In a small aircraft a power board, with an autopilot stacked on it, has to stand 12 mm above a 3 mm plywood floor whose underside can't be reached once the body is closed. The floor has four 3.4 mm holes on a 30.5 mm square, the board has 3.2 mm holes on the same square, and four M3 studs come down through it and reach 4.4 mm below its underside; they must undo from above without anything turning underneath. The stack weighs under 0.1 kg, so a 10 g landing puts about 10 N on it, and we build 200 aircraft a year.

Four separate posts would each be free to turn when a stud sticks, with no way to hold them from below. So I join them on one foot, 40.5 mm square and 1.5 mm thick. A 3.1 mm peg under each post drops into the floor's holes and places the foot while its glue sets.

The posts are 8 mm across and 12 mm high. Each takes a brass M3 insert in a 4 mm hole, which leaves 2 mm of nylon round it. The hole goes on to 8 mm deep, so a stud of 4.4 mm cannot bottom.

Ten newtons is nothing to four such posts, so I open the middle of the foot with a 30.5 mm hole to save weight. Sintered PA12 suits it: posts above and pegs below come out in one piece, without a mould. The pegs' ends are chamfered 0.4 mm to find their holes.

CAD program (build123d, mm):

```python
"""Board cradle. Four posts on one foot, pegged and bonded to the floor: none can turn, and all is unscrewed from above."""

from build123d import *

PLY = 3
POST_BOSS_D = 8
CRADLE_T = 1.5
CRADLE_PEG = 3.1
STACK_PITCH = 30.5
LOW_POST = 12
LOW = (Align.CENTER, Align.CENTER, Align.MIN)
HIGH = (Align.CENTER, Align.CENTER, Align.MAX)

with BuildPart() as cradle:
    with BuildSketch():
        RectangleRounded(STACK_PITCH + POST_BOSS_D + 2, STACK_PITCH + POST_BOSS_D + 2, POST_BOSS_D / 2 + 1)
        Circle(STACK_PITCH / 2, mode=Mode.SUBTRACT)
    extrude(amount=CRADLE_T)
    with GridLocations(STACK_PITCH, STACK_PITCH, 2, 2):
        Cylinder(POST_BOSS_D / 2, LOW_POST, align=LOW)
        Cylinder(CRADLE_PEG / 2, PLY, align=HIGH)
    chamfer(cradle.edges().group_by(Axis.Z)[0], 0.4)
    with Locations((0, 0, LOW_POST)):
        with GridLocations(STACK_PITCH, STACK_PITCH, 2, 2):
            CounterBoreHole(3.2 / 2, 4 / 2, 4, 8)  # M3 inserts

result = cradle.part
```
